This crosspiece ends the telescoping leg of a hopping robot and joins all that moves with the foot. Datum: centre of its underside; x right, y rear, z up; mm.

- Rods of 8 at (±37.5, 0), lower ends at z 4, tapped M3. Springs press on the top at z 12 round each rod, 54 N each.
- Coil former on the top: flange 22 across, under it a spigot 17.96 across, 4 long, M3 threads at (±5, 0). The coil's upper end is 66 over the flange's underside. The coil has 0.35 of air all round and must stand parallel to the rods.
- Three 1.3 leads leave the coil at −35° from x, under a flat rubber ring 26 to 32 across.
- Rubber foot below, 38 across, with a ring 28.1 outside, 20 inside, 4 high. It must come off.
- Sensor mast: tongue x 2 to 10, y −28 to −23, 12 deep, M2 threads at x 6, z 3.5 and 8.5.
- 150 N upward at the foot; at lift-off each rod pulls up with 125 N, or 205 N at most when the rubber stop above it is cold or aged; two a year.

So many seats in one small piece suit a resin print, but the coil's 0.35 mm of air does not suit a print's accuracy. The seats for rods and spigot are printed small, at 7.5 and 17.5 mm, and are bored in one set-up, to 8 and 18 mm. The model shows them finished, so it must get the smaller sizes for the print.

The top under the coil can't stay as printed either. The former's flange stands on it, and an error of 0.1 mm over its 22 mm would lean the coil's upper end by 0.3 mm, nearly all its air. So in the same set-up the top is skimmed flat, 24 mm across, down to z 12. The model shows this face finished too, and the print needs 0.3 mm more height there. The spigot's seat is bored 4.2 mm deep from the skimmed face: at 4 mm, just the spigot's length, the flange might not come down at all.

The bar is 12 mm thick. Its middle is a 38 mm disc that backs the whole foot, and arms 14 mm wide run out to the rods. Each rod stands 8 mm deep. An M3 screw from below holds it down, and a pinch screw closes a 1 mm slit on it. The M3 screw's head bears on 2.2 mm of resin, which the 205 N of lift-off shear with less than 6 MPa.

The foot's ring enters a groove 5 mm deep with a 0.4 mm barb, so it holds without glue and can be prised out. The coil's screws are behind it.

A groove 5 mm wide and 3.5 mm deep takes the leads out under the rubber ring. A nose reaches 30 mm forward and boxes in the mast's tongue.

The model, in CadQuery:

```python
"""Foot bar. Carries foot, bobbin and mast, and pinches a rod at each end; the seats of rods and bobbin are bored in one set-up, which also skims the top under the bobbin's flange."""

import math

import cadquery as cq

NUT_H = 2.4
M2_CLEAR = 2.2
M3_CLEAR = 3.4
M3_COUNTERBORE = 6
NUT_POCKET_AF = 5.8
PRINT_PLAY = 0.2
LEAD_IN = 0.5
FOOT_D = 38
FOOT_RING_D, FOOT_RING_ID, FOOT_RING_H = 28, 21, 4
FOOT_STRETCH = 1
FOOT_BARB = 0.4
BAR_T, BAR_W = 12, 14
NOSE_W, NOSE_REACH = 23, 30
PINCH_X, PINCH_SLIT, PINCH_SINK = 45.5, 1, 2
BOBBIN_SCREW_X, BOBBIN_SCREW_Z = 5, 4
LEAD_GROOVE_W, LEAD_GROOVE_H, LEAD_ANGLE = 5, 3.5, -35
ROD_X = 37.5
ROD_D = 8
ROD_SEAT = 8
ROD_SCREW_SINK = 1.8
BOBBIN_PILOT_D, BOBBIN_PILOT_H = 18, 4
BOBBIN_PILOT_ROOM = 0.2  # under the spigot, so that the flange comes down on the skimmed top
MAST_X = 2
MAST_T = 5
TONGUE_W = 8
MAST_SCREW_X, MAST_SCREW_Z = 6, (3.5, 8.5)
STRIP_Y = -23
SIDES = (-1, 1)


def across(y):
    """A sketch plane at y, seen from the front: it extrudes toward the front."""
    return cq.Workplane("XZ", origin=(0, y, 0))


bottom = cq.Workplane("XY")
top_plane = cq.Workplane("XY", origin=(0, 0, BAR_T))
from_below = cq.Workplane("XY").workplane(invert=True)

bar = (
    cq.Workplane("XY").circle(FOOT_D / 2).extrude(BAR_T)
    .union(cq.Workplane("XY").rect(2 * PINCH_X, BAR_W).extrude(BAR_T))
    .union(cq.Workplane("XY").moveTo(0, -NOSE_REACH / 2).rect(NOSE_W, NOSE_REACH).extrude(BAR_T))
)
bar = (
    bar.edges("|Z")
    .filter(lambda e: abs(abs(e.Center().y) - BAR_W / 2) < 0.01 and abs(e.Center().x) < FOOT_D / 2)
    .fillet(10)
)
bar = (
    bar.edges("|Z")
    .filter(lambda e: abs(abs(e.Center().x) - NOSE_W / 2) < 0.01 and e.Center().y < 0)
    .fillet(2)
)
ends = [(s * PINCH_X, BAR_T / 2) for s in SIDES]
bar = bar.union(across(BAR_W / 2).pushPoints(ends).circle(BAR_T / 2).extrude(BAR_W))

# seats of rods, bobbin, foot and mast
rods = [(s * ROD_X, 0) for s in SIDES]
bar = (
    bar.copyWorkplane(top_plane)
    .pushPoints(rods)
    .cboreHole(M3_CLEAR, ROD_D, ROD_SEAT)
    .copyWorkplane(bottom)
    .pushPoints(rods)
    .circle(M3_COUNTERBORE / 2)
    .cutBlind(ROD_SCREW_SINK)
    .copyWorkplane(top_plane)
    .circle(BOBBIN_PILOT_D / 2)
    .cutBlind(-(BOBBIN_PILOT_H + BOBBIN_PILOT_ROOM))
)

# groove for the foot's ring, with a barb that bites into it
inner, outer, barb, top = FOOT_RING_ID / 2, FOOT_RING_D / 2, FOOT_RING_H / 2, FOOT_RING_H + FOOT_STRETCH
ring_groove = (
    cq.Workplane("XZ")
    .polyline([
        (inner, LEAD_IN),
        (inner - LEAD_IN, 0),
        (outer + LEAD_IN, 0),
        (outer, LEAD_IN),
        (outer, barb / 2),
        (outer - FOOT_BARB, barb),
        (outer, barb),
        (outer, top),
        (inner, top),
    ])
    .close()
    .revolve(360, (0, 0, 0), (0, 1, 0))
)
bar = bar.cut(ring_groove)
bar = (
    bar.faces(">Z")
    .edges("%CIRCLE")
    .filter(lambda e: any(abs(2 * e.radius() - d) < 0.01 for d in (ROD_D, BOBBIN_PILOT_D)))
    .chamfer(LEAD_IN)
)

# the coil's leads are bonded into a groove, which takes them out under the bump ring
lead_groove = (
    cq.Workplane("XY")
    .box(FOOT_D, LEAD_GROOVE_W, LEAD_GROOVE_H, centered=(False, True, False))
    .translate((0, 0, BAR_T - LEAD_GROOVE_H))
    .rotate((0, 0, 0), (0, 0, 1), LEAD_ANGLE)
)
bar = (
    bar.cut(lead_groove)
    .copyWorkplane(top_plane)
    .moveTo(MAST_X + TONGUE_W / 2, STRIP_Y - MAST_T / 2 + PRINT_PLAY)
    .rect(TONGUE_W + PRINT_PLAY * 2, MAST_T + PRINT_PLAY * 2)
    .cutBlind(-BAR_T)
    .copyWorkplane(from_below)
    .pushPoints([(s * BOBBIN_SCREW_X, 0) for s in SIDES])
    .cboreHole(M3_CLEAR, M3_COUNTERBORE, BOBBIN_SCREW_Z)
    .copyWorkplane(across(STRIP_Y - MAST_T))
    .pushPoints([(MAST_SCREW_X, z) for z in MAST_SCREW_Z])
    .circle(M2_CLEAR / 2)
    .cutBlind(NOSE_REACH)
)

# pinch clamps
bar = (
    bar.copyWorkplane(bottom)
    .pushPoints([(s * (ROD_X + BAR_T), 0) for s in SIDES])
    .rect(2 * BAR_T, PINCH_SLIT)
    .cutBlind(BAR_T)
    .copyWorkplane(across(-BAR_W / 2))
    .pushPoints(ends)
    .cboreHole(M3_CLEAR, M3_COUNTERBORE, PINCH_SINK)
)
flat, corner = NUT_POCKET_AF / 2, NUT_POCKET_AF / math.sqrt(3)
nut_outline = [
    (corner, 0),
    (corner / 2, flat),
    (-corner / 2, flat),
    (-corner, 0),
    (-corner / 2, -flat),
    (corner / 2, -flat),
]
for x, z in ends:
    nut_pocket = across(BAR_W / 2).center(x, z).polyline(nut_outline).close().extrude(NUT_H + PRINT_PLAY)
    bar = bar.cut(nut_pocket)

result = bar
```
